Two ball bearings on a 25 mm shaft, a 6205 in front and a 6005 behind, have 26 mm between their facing sides, and the piece wanted here holds their inner rings apart while a nut clamps the stack. A rubber lip seal for a 30 mm shaft runs on it at 1,300 r/min, its lip 2.5 mm behind the front bearing, holding fluid grease in a gear case. The seal is already in its seat when the spacer is pushed through it from behind; 100 a year.

A seal lip wears a groove in soft steel, so the running surface has to be hard and smooth. A loose sleeve does this without hardening the whole shaft, and it can be replaced without making a new shaft. I turn it from 100Cr6 tube, harden it and plunge-grind it, because a traversing wheel would leave a fine spiral that pumps grease past the lip.

The outside is 30 mm for the seal. The bore is 25.1 mm, so it slides over the shaft and leaves the locating to the bearings. The length is the full 26 mm.

The front end enters the lip first. It tapers to 28.6 mm over the last 2 mm, and the taper ends 0.5 mm before the place where the lip runs. On its own, this end can cut the lip: a seal for a 30 mm shaft wants a lead-in from about 27.5 mm, 1.1 mm less, and the edge at 28.6 mm is sharp. I can't make the end that small, because the rounded corner of the 6205's inner ring may reach out to 28 mm, and the spacer would have nothing to bear on. So I make a smooth guide plug of acetal with it, which sits in the bore, covers the edge at 28.8 mm and tapers to 27 mm at its nose. The spacer goes through the seal with this plug before the front bearing and the shaft are in, and the plug is then drawn out forward. While bearing and shaft go in, a tube holds the spacer from behind, because a slip of 2.5 mm would take it back out of the lip. A new spacer goes in the same way, so shaft and front bearing come out for it. The model has the plug too, as a tool apart from the spacer.

The model, in CadQuery:

```python
"""Bearing spacer."""

import cadquery as cq

OUTPUT_SEAL = (30, 47, 7)
B6205 = (25, 52, 15, 9)
B6005 = (25, 47, 12, -29)

length = B6205[3] - (B6005[3] + B6005[2])
bore_radius = (B6205[0] + 0.1) / 2
seal_radius = OUTPUT_SEAL[0] / 2
front_radius = (OUTPUT_SEAL[0] - 1.4) / 2
chamfer = 0.3

# the output seal runs on it
result = (
    cq.Workplane("XZ")
    .polyline([
        (bore_radius + chamfer, 0),
        (seal_radius - chamfer, 0),
        (seal_radius, chamfer),
        (seal_radius, length - 2),
        (front_radius, length),
        (bore_radius + chamfer, length),
        (bore_radius, length - chamfer),
        (bore_radius, chamfer),
    ])
    .close()
    .revolve(360, (0, 0), (0, 1))
)
```
